A pocket scale, built 200,000 times a year, weighs with a bending bar, 47 x 12 mm, whose right end is fixed and whose left end carries the pan. This part ties the fixed end to a plastic base. Origin: middle of the bar's underside; x along the bar, z up (mm).
- Bar: two M3 threads at (20, ±3), screws from below. Left of x 12.5 the bar must move freely; gauge coating hangs 0.4 below it.
- Base: four bosses, 4.6 across, tops at z −0.9, at (±31, ±11), for 2 mm tapping screws from above. Its ribs reach z −3.9.
- Overload: an M3 set screw at (−20, 0), adjusted from below, stops the free end after 0.2.
- Loads: 4.9 N in use, up to 45 along and 57 across from the bar's middle; 30 N when someone leans on the pan.
- Any bending here upsets the reading.

Bending under the bar's fixed end would show in the reading, so the part is steel: galvanised sheet, 1.2 mm, 76 x 37 mm, pressed in a progressive die. Two beads, 2 mm high and 46 mm long on top, stiffen it on either side of the bar.

A pad of 8 x 13 mm, raised 1.2 mm, meets the bar only at its fixed end. Under the rest of the bar the sheet stays 1.2 mm lower, clear of the coating. The two M3 holes are countersunk from below, so the cones centre the bar. They are drilled after embossing, which would otherwise distort them.

At the corners, round standoffs raised 1.5 mm fit over the bosses. Pad, beads and standoffs are embossed in one station, so that their heights agree.

The sheet alone is thin for an M3 thread. A collar drawn 1.2 mm downward gives the stop screw 2.4 mm of it.

The model, in FreeCAD:

```python
"""Stiffening plate. Origin: the sheet's underside, 2.4 below the middle of the bar's underside."""

import FreeCAD as App
import Part
from FreeCAD import Vector

SCREW_HOLE = 2.2
M3_HOLE = 3.2
COUNTERSINK = 5
CELL_HOLE_X = 20
CELL_HOLE_Y = 3
CELL_THREAD = 3
PLATE_W, PLATE_L, PLATE_T, PLATE_R = 76, 37, 1.2, 3
STANDOFFS = [(x, y) for x in (-31, 31) for y in (-11, 11)]
STANDOFF_D, STANDOFF_H, PAD_W, PAD_L, PAD_R, PAD_H = 5, 1.5, 8, 13, 1.5, 1.2
BEAD_Y, BEAD_L, BEAD_W, BEAD_H = 13, 46, 2, 2
PLATE_FORMS = [((CELL_HOLE_X, 0), PAD_W, PAD_L, PAD_R, PAD_H), *[((0, y), BEAD_L, BEAD_W, 0.8, BEAD_H) for y in (-BEAD_Y, BEAD_Y)],
               *[(place, STANDOFF_D, STANDOFF_D, STANDOFF_D / 2, STANDOFF_H) for place in STANDOFFS]]
STOP_COLLAR = 1.2


def both(value):
    return (-value, value)


def rounded_block(place, w, l, r, z, h):
    """A block centred on place, from z up, with its upright edges rounded."""
    x, y = place
    block = Part.makeBox(w, l, h, Vector(x - w / 2, y - l / 2, z))
    upright = [e for e in block.Edges if e.BoundBox.ZLength > h / 2]
    return block.makeFillet(r, upright)


def emboss(place, w, l, r, h, t, lower=0):
    """A raised form with 45 degree walls on a sheet of thickness t; lower = t gives its hollow."""
    z = t - lower
    if 2 * r >= w:
        return Part.makeCone(r + h, r, h, Vector(*place, z))
    # the straight foot below z ends up inside the sheet, or in the air under it for a hollow
    foot = t / 2
    block = rounded_block(place, w + 2 * h, l + 2 * h, r + h, z - foot, h + foot)
    rim = [e for e in block.Edges if e.BoundBox.ZMin > z + h / 2]
    return block.makeChamfer(h, rim)


def embossed_plate(w, l, t, forms):
    """The first form is the pad for the load cell, countersunk from its hollow side."""
    (pad_x, _), *_, pad_h = forms[0]
    plate = rounded_block((0, 0), w, l, PLATE_R, 0, t)
    for place, *sizes in forms:
        plate = plate.fuse(emboss(place, *sizes, t)).cut(emboss(place, *sizes, t, t))
    for y in both(CELL_HOLE_Y):
        start = Vector(pad_x, y, pad_h)
        hole = Part.makeCylinder(M3_HOLE / 2, 2 * t, start)
        countersink = Part.makeCone(COUNTERSINK / 2, 0, COUNTERSINK / 2, start)
        plate = plate.cut(hole.fuse(countersink))
    return plate


# tapped collar for the stop screw
collar = Part.makeCylinder((CELL_THREAD + PLATE_T) / 2, STOP_COLLAR, Vector(-CELL_HOLE_X, 0, -STOP_COLLAR))

plate = embossed_plate(PLATE_W, PLATE_L, PLATE_T, PLATE_FORMS).fuse(collar)
for x, y in STANDOFFS:
    plate = plate.cut(Part.makeCylinder(SCREW_HOLE / 2, 10, Vector(x, y, -5)))
plate = plate.cut(Part.makeCylinder(CELL_THREAD / 2, 10, Vector(-CELL_HOLE_X, 0, -5)))

result = plate.removeSplitter()
Part.show(result)
```
